Background: the boom of an arm exerciser is a 12 mm steel tube held between a fixed steel clamp and this cap. With the screws eased, the tube must roll 90 degrees about its own axis and no further, and must not slide out.

Measured from the tube's axis, at the middle of the clamp:
- Clamp face: 0.5 mm beyond the axis, on the clamp's side; leave 1 mm between the two faces.
- Screws: four M5 x 20, at ±17 mm along the tube and ±10.5 mm across it. They have 9 mm of thread in the clamp.
- A 4 mm pin with 0.4 mm chamfers stands in the tube at the middle. Its tip is 11 mm from the axis, and it points straight at the cap at half roll.
- Torque to hold about the tube: 7 N m.
- Dry room; 10 a year.

Two jobs meet here: grip the tube, and limit its roll. The cap is sawn from aluminium flat bar, 50 x 32 mm and 12 mm thick, with a half-round seat milled to the tube's 12 mm.

The pin works in a slot through the cap, 17.9 mm long across the tube and 5 mm wide. At 45 degrees either way the pin's chamfered tip reaches 8.9 mm from the middle and meets the slot's end, which gives the 90 degrees. The slot's sides leave the pin 1 mm of play along the tube, so the tube cannot slide out while the screws are eased. The tip stays 1.5 mm inside the outer face.

To hold 7 N m at a friction of 0.15 the screws need 7 / (2 x 0.15 x 0.006) = 3.9 kN together. Under the seat 6.5 mm of metal remain; bent between the screw rows, they see about 65 MPa.

The model, in build123d:

```python
"""Clamp cap. The tube lies along x; the cap is below it."""

from build123d import *

CLEAR = {3: 3.4, 4: 4.5, 5: 5.5, 6: 6.6, 8: 9}  # ISO 273 clearance holes
TUBE_D = 12
CAP_GAP, CAP_W, CAP_T, CAP_H, CAP_SCREW_X, CAP_SCREW_Z = 1, 50, 12, 32, 17, 10.5
CAP_SLOT = (17.9, 5)


def outline(corners, radius, z=0):
    """A polygon with rounded corners, its normal up."""
    area = sum(a[0] * b[1] - b[0] * a[1] for a, b in zip(corners, corners[1:] + corners[:1]))
    with BuildSketch(Plane.XY.offset(z)) as plan:
        Polygon(*(corners if area > 0 else corners[::-1]), align=None)
        if radius:
            fillet(plan.vertices(), radius)
    return plan.sketch


def oblong(x0, x1, y0, y1, radius=0, z=0):
    return outline([(x0, y0), (x1, y0), (x1, y1), (x0, y1)], radius, z)


def discs(places, radius, z=0, plane=Plane.XY):
    with BuildSketch(plane.offset(z)) as plan:
        with Locations(*places):
            Circle(radius)
    return plan.sketch


def disc(radius, z=0, plane=Plane.XY):
    return discs([(0, 0)], radius, z, plane)


def about(x, half):
    return x - half, x + half


CAP_SCREWS = [(i * CAP_SCREW_X, j * CAP_SCREW_Z) for i, j in ((-1, -1), (1, -1), (1, 1), (-1, 1))]

with BuildPart() as cap:
    extrude(oblong(*about(0, CAP_W / 2), *about(0, CAP_H / 2), z=-CAP_GAP / 2), -CAP_T)
    extrude(disc(TUBE_D / 2, plane=Plane.YZ), CAP_W, both=True, mode=Mode.SUBTRACT)
    extrude(discs(CAP_SCREWS, CLEAR[5] / 2), -CAP_T - CAP_GAP, mode=Mode.SUBTRACT)
    with BuildSketch():
        SlotOverall(*CAP_SLOT, rotation=90)
    extrude(amount=-CAP_T - CAP_GAP, mode=Mode.SUBTRACT)

result = cap.part
```
